This side frame carries one end of ten conveyor rollers. Lengths run from its front end, heights from its sole.

- Length 1,200 mm; top at least 130 mm high; at most 60 mm wide, all on the side away from the rollers.
- Nine 15 mm shafts butt against its flat inner face at height 55, every 120 mm from 60 to 1,140 except at 660. An M8 screw pulls each up with 7.5 kN.
- At 660 a 12 mm motor stub passes through and must tilt about 6° for removal. Its washer is 19.5 mm across.
- A plate on the inner face takes M8 screws at 600 and 720, height 55.
- Cable clips take M4 screws at 730, 842 and 954, height 27.
- Stands below and guides above use M8 nuts for profile slot 10, anywhere along the length.
- A cover over screws and cable sits in 4 mm slots, 12 deep, in foot and top, their middle 38.5 mm from the inner face.
- The rollers' static charge comes in through the toothed lock washers under the M8 screws and leaves through the stands, which are earthed.
- Load: 600 N at mid-length, on stands at both ends.
- Drilling from one side only, round holes.
- 2,000 a year, indoors.

Nuts that may sit anywhere call for slots along the whole length, and an extrusion gives them for the price of a die. I use 6063-T6, sawn, drilled and anodised. Anodising insulates: the lock washers' teeth cut through it, and at the stands at least one slot nut must be of the kind with points that do the same. Foot and top flange are mirror images, 43 wide and 16 high. Each has a 10.2 mm mouth, 4.5 mm lips and a room 29 × 8.5 for the nut. Open slots and 1 mm corners suit the die.

The web is 4 mm thick and flat where the shafts butt. A chamfered 15 mm shaft round a 9 mm hole leaves about 95 mm², so 7.5 kN presses with 79 MPa, which this alloy bears. The stub gets a 14 mm hole, which leaves it room to tilt and still seats its washer. The M4 holes are tapped straight into the web, nearly six threads deep.

At 142 high, the flanges alone give 2.76 million mm⁴, so 600 N bends the frame about 0.1 mm. Above a ledge at 102 the web steps back 6 mm and thins to 3.

The model, in build123d:

```python
"""Left frame.

x runs outward from the web's inner face, z up from the sole.
y is 0 at mid-length and runs toward the front end, which is at y = 600.
ROLLER_Y, PLATE_Y and CLIP_Y count the other way, so the holes are placed at -y.
"""

from build123d import *

ROLLERS = 10
PITCH = 120
LENGTH = ROLLERS * PITCH  # sections butt together and keep the pitch
AXIS_Z = 55
MOTOR = 6  # place of the motor roller, counted from the front
ROLLER_Y = {n: (n - 0.5) * PITCH - LENGTH / 2 for n in range(1, ROLLERS + 1)}
MOTOR_Y = ROLLER_Y[MOTOR]
FRAME_H, FRAME_W, FLANGE_H = 142, 43, 16
WEB, WALL, FRAME_R = 4, 3, 1
LEDGE_Z, SETBACK = 102, 6
SLOT_W, MOUTH_W, SLOT_LIP = 29, 10.2, 4.5  # T-slots for the M8 nuts of profile slot 10 (B10): guides above, stands below
MOUTH_X = WEB + SLOT_W / 2
COVER_SLOT_W, COVER_SLOT_X, COVER_SLOT_DEPTH = 4, 38.5, 12
SCREW_HOLE = 9
STUB_HOLE = 14  # lets the motor roller swing down and out between the frames
PLATE_HOLES = 120
CLIPS, CLIP_FIRST, CLIP_SPACING, CLIP_Z = 3, 70, 112, 27  # their screws, from the stub backward, below rollers and torque plate
CLIP_Y = [MOTOR_Y + CLIP_FIRST + k * CLIP_SPACING for k in range(CLIPS)]
CLIP_THREAD = 4
PLATE_Y = [MOTOR_Y + side * PLATE_HOLES / 2 for side in (-1, 1)]
LEFT_HOLES = {-y: STUB_HOLE if y == MOTOR_Y else SCREW_HOLE for y in [*ROLLER_Y.values(), *PLATE_Y]}


def frame_section():
    corner = (Align.MIN, Align.MIN)
    with BuildSketch() as foot:
        Rectangle(FRAME_W, FLANGE_H, align=corner)
        with Locations((WEB, SLOT_LIP)):
            Rectangle(SLOT_W, FLANGE_H - WALL - SLOT_LIP, align=corner, mode=Mode.SUBTRACT)
        with Locations((MOUTH_X, SLOT_LIP / 2)):
            Rectangle(MOUTH_W, SLOT_LIP, mode=Mode.SUBTRACT)
        with Locations((COVER_SLOT_X, FLANGE_H)):
            Rectangle(COVER_SLOT_W, 2 * COVER_SLOT_DEPTH, mode=Mode.SUBTRACT)
    with BuildSketch() as section:
        add(foot.sketch)
        mirror(about=Plane.XZ.offset(-FRAME_H / 2))  # the top flange
        Rectangle(WEB, LEDGE_Z, align=corner)
        with Locations((0, LEDGE_Z - WEB)):
            Rectangle(SETBACK + WALL, WEB, align=corner)
        with Locations((SETBACK, LEDGE_Z)):
            Rectangle(WALL, FRAME_H - FLANGE_H - LEDGE_Z, align=corner)
        fillet(section.vertices(), FRAME_R)
    return section.sketch


def frame(holes):
    with BuildPart() as part:
        with BuildSketch(Plane.XZ):
            add(frame_section())
        extrude(amount=LENGTH / 2, both=True)
        with BuildSketch(Plane.YZ):
            for y, d in holes.items():
                with Locations((y, AXIS_Z)):
                    Circle(d / 2)
        extrude(amount=WEB, mode=Mode.SUBTRACT)
    return part.part


with BuildPart() as part:
    add(frame(LEFT_HOLES))
    with BuildSketch(Plane.YZ):
        with Locations(*[(-y, CLIP_Z) for y in CLIP_Y]):
            Circle(CLIP_THREAD / 2)
    extrude(amount=WEB, mode=Mode.SUBTRACT)

result = part.part
```
